In a small 90 W supply transformer, the inner windings are live at up to 800 V and the outer one feeds 12 V controls. Something must part the two.

All sizes are about the bobbin's axis. The inner windings, with the tape margins at both their ends, form a cylinder 17.2 mm in diameter. The bobbin's cheeks stand 21.2 mm apart and are 25.3 mm across. The 12 V winding goes on top, and it and its margins take 3 mm of radius. It should lie close to the inner windings, since distance costs leakage inductance. The transformer works at 100 kHz in a warm sealed housing. Each product has three, so 60,000 a year.

The gap beside a barrier is its weak place, so this one runs the full 21.2 mm from cheek to cheek and covers the margins as well as the copper.

I wind it from polyester film straight onto the 17.2 mm cylinder. Film goes on in the same winding machine between two coils, follows the surface, and has several layers, so a pinhole in one is covered by the next. A moulded sleeve could not pass over the cheeks.

The build is 0.4 mm, which brings the diameter to 18.0 mm. With 3 mm of winding on top the coil reaches 24 mm, inside the 25.3 mm cheeks. A thicker barrier would only push the windings apart and raise the leakage.

The model, in FreeCAD:

```python
"""Flyback barrier."""

import FreeCAD as App
import Part
from FreeCAD import Vector

FORMER_TUBE, FORMER_L, FORMER_CHEEK = 13.4, 23.6, 1.2
FLYBACK_LAYERS = (FORMER_TUBE, 16.4, 17.2, 18, 24)  # under and over the primary, then over bias winding, barrier and secondary
FLYBACK_ROOM = FORMER_L - 2 * FORMER_CHEEK


def ring(outside, bore, height):
    base = Vector(0, 0, -height / 2)
    tube = Part.makeCylinder(outside / 2, height, base)
    return tube.cut(Part.makeCylinder(bore / 2, height, base))


k = 2
length = FLYBACK_ROOM

result = ring(FLYBACK_LAYERS[k + 1], FLYBACK_LAYERS[k], length)
Part.show(result)
```
